Body of a 125 mm three-jaw chuck; heights in mm from its back face, 600 a year.

- Flange: spigot 94.98 x 3.5; three M8 bolts on a 108 circle, 11.5 deep.
- Jaws at 0, 120, 240 degrees: 15.96 wide, narrowed to 8 from height 47 to 55; teeth down to 40.
- Scroll: bore 50, outside 92.5, height 31 to 43; gear teeth down to 27.
- Pinions at 60, 180, 300 degrees, axes at 21: head 24.96, radius 49 to 62.5; pilot 10.96 from radius 16 outward; teeth 23.3 across, entered from outside.
- Pinion screws: M5, from behind at radius 54; heads 6.5 x 2.7, seated at height 3.
- Cover: 93.8 across from height 4, seated at 12; three M4 screws on a 41.5 circle, 8.5 deep.
- Press-in oiler, 6 x 6, in front.

A 25 mm bar passes through. Loads: 60 N m on a pinion; 7.9 kN per jaw, up to 11 when freshly oiled.

One piece of C45 holds jaws, scroll and pinions in line. It is turned, then milled, and is 58 mm long.

A 94 mm cavity, open at the back, leaves 0.75 mm around the scroll. In its middle stands a hub of 49.97 mm, on which the scroll turns with 0.03 mm play. Hub and back recess are finished in one chucking, so the scroll centres on the flange. The 30 mm bore leaves a 10 mm hub wall, enough to carry the pinions' pilots.

The front wall is 15 mm thick. Each jaw slot is 16 mm wide with two ribs, 8 mm thick and 9 mm apart, which hold the jaw down against its tilting load. They are the body's most stressed feature. The slots run out through the rim, so a T cutter can enter.

Pinion seats of 25 and 11 mm are reamed in line from outside. The oiler's hole opens beside the hub, over the scroll.

The model, in FreeCAD:

```python
"""Chuck body."""

import math

import FreeCAD as App
import Part
from FreeCAD import Vector

BORE = 30
CHUCK_D = 125
CHUCK_L = 58
CHUCK_EDGE = 1.5
RECESS_D = 95
RECESS_DEPTH = 4
BOLT = 8
BOLT_CIRCLE = 108
BOLT_DEPTH = 14
CAVITY_D, CAVITY_TOP, HUB_D, HUB_END, HUB_PLAY = 94, 43, 50, 12, 0.03
OILER_D, OILER_L, OILER_R, OILER_ANGLE, OIL_WAY = 6, 6, 27, 60, 3  # ball oiler DIN 3410 F over hub and spiral
SLOT_W, SLOT_FLOOR, RIB_GAP, RIB = 16, 39, 9, (47, 55)
JAW_ANGLES, PINION_ANGLES = (0, 120, 240), (60, 180, 300)
DOG_THREAD = 5
DOG_R, DOG_SINK = 54, (7, 3)
SCREW = 4
SCREW_CIRCLE = 41.5
SCREW_DEPTH = 11
PINION_Z = 21
HEAD_D = 25
STUB_D = 11
EDGE = 0.5
UP = Vector(0, 0, 1)


def polar(angle, radius, z):
    """A point at an angle and a radius around the axis."""
    a = math.radians(angle)
    return Vector(radius * math.cos(a), radius * math.sin(a), z)


hub = (HUB_D - HUB_PLAY) / 2
points = [(BORE / 2, HUB_END), (hub, HUB_END), (hub, CAVITY_TOP), (CAVITY_D / 2, CAVITY_TOP),
          (CAVITY_D / 2, RECESS_DEPTH), (RECESS_D / 2, RECESS_DEPTH), (RECESS_D / 2, 0),
          (CHUCK_D / 2 - EDGE, 0), (CHUCK_D / 2, EDGE), (CHUCK_D / 2, CHUCK_L - CHUCK_EDGE),
          (CHUCK_D / 2 - CHUCK_EDGE, CHUCK_L), (BORE / 2, CHUCK_L)]
outline = Part.makePolygon([Vector(r, 0, z) for r, z in points + points[:1]])
body = Part.Face(outline).revolve(Vector(0, 0, 0), UP, 360)

for angle in JAW_ANGLES:  # jaw slots, each with two ribs
    for width, low, high in (SLOT_W, SLOT_FLOOR, RIB[0]), (RIB_GAP, *RIB), (SLOT_W, RIB[1], CHUCK_L):
        slot = Part.makeBox(CHUCK_D, width, high - low, Vector(0, -width / 2, low))
        body = body.cut(slot.rotated(Vector(0, 0, 0), UP, angle))

for angle in PINION_ANGLES:
    outward = polar(angle, 1, 0)
    head_end = CHUCK_D / 2 - HEAD_D
    body = body.cut(Part.makeCylinder(HEAD_D / 2, 2 * HEAD_D, polar(angle, head_end, PINION_Z), outward))
    body = body.cut(Part.makeCylinder(STUB_D / 2, head_end, Vector(0, 0, PINION_Z), outward))
    body = body.cut(Part.makeCylinder(DOG_SINK[0] / 2, DOG_SINK[1], polar(angle, DOG_R, 0)))
    body = body.cut(Part.makeCylinder(DOG_THREAD / 2, PINION_Z, polar(angle, DOG_R, 0)))

for angle in JAW_ANGLES:
    body = body.cut(Part.makeCylinder(BOLT / 2, BOLT_DEPTH, polar(angle, BOLT_CIRCLE / 2, 0)))
    body = body.cut(Part.makeCylinder(SCREW / 2, SCREW_DEPTH, polar(angle, SCREW_CIRCLE / 2, HUB_END)))

oiler_floor = CHUCK_L - OILER_L - 1
body = body.cut(Part.makeCylinder(OILER_D / 2, OILER_L + 1, polar(OILER_ANGLE, OILER_R, oiler_floor)))
body = body.cut(Part.makeCylinder(OIL_WAY / 2, CHUCK_L - SLOT_FLOOR, polar(OILER_ANGLE, OILER_R, SLOT_FLOOR)))

result = body.removeSplitter()
Part.show(result)
```
